Two of these carry a small folding handle on the front of a power module, so 40,000 are needed a year. Take the module's front face as datum.

An M3 screw stands 4 mm out of the face and holds the post. The handle's leg is a bar 3 mm wide and 4 mm deep. It turns on a 1.5 mm spring pin, 6 mm long, 12 mm from the face, and its square end reaches 2.5 mm past the pin. The handle hangs down in front of the face when idle and must swing up by at least 90 degrees.

Each post takes 67 N straight out from the face, through the pin. Other parts begin 4.5 mm from the post's axis, and nothing may stand more than 20 mm from the face. Fingers touch it; the air is dry.

A round post can be turned from bar and tapped in one clamping. I choose brass C360, which cuts cleanly and needs no plating indoors. It is 6 mm across, the length of the pin, and 14.5 mm long.

A slot 3.2 mm wide takes the 3 mm leg. Its floor is 3.3 mm behind the pin. The leg's end corner swings at √(2.5² + 2²) = 3.2 mm, so it just passes. The leg's flat meets the floor's edge 21 degrees beyond hanging, which is the stop; the handle swings well past the 90 degrees asked.

The thread is 6.2 mm deep for 4 mm of screw, with the drill running on to 7. That leaves 1.7 mm of solid brass below the slot. At the pin hole the two cheeks have about 5.9 mm² left, so 67 N gives 11 MPa. The ends are chamfered 0.3 mm for the fingers.

CAD program (FreeCAD, mm):

```python
"""Handle post."""

import FreeCAD as App
import Part
from FreeCAD import Vector

M3 = 3
M3_CORE = 2.5
POST_D, POST_L, POST_CHAMFER, POST_THREAD, POST_DRILL = 6, 14.5, 0.3, 6.2, 7
PIVOT, PIN, FORK, FORK_ROOT = 12, 1.5, 3.2, 3.3  # pivot from the module's front face; slot's floor behind the pivot

thread = Part.makeCylinder(M3 / 2, POST_THREAD)
drill = Part.makeCylinder(M3_CORE / 2, POST_DRILL)
slot = Part.makeBox(2 * POST_D, FORK, POST_L, Vector(-POST_D, -FORK / 2, PIVOT - FORK_ROOT))
pin = Part.makeCylinder(PIN / 2, 2 * POST_D, Vector(0, -POST_D, PIVOT), Vector(0, 1, 0))

post = Part.makeCylinder(POST_D / 2, POST_L)
rims = [e for e in post.Edges if isinstance(e.Curve, Part.Circle)]
post = post.makeChamfer(POST_CHAMFER, rims)
post = post.cut(thread).cut(drill).cut(slot).cut(pin)

result = post
Part.show(result)
```
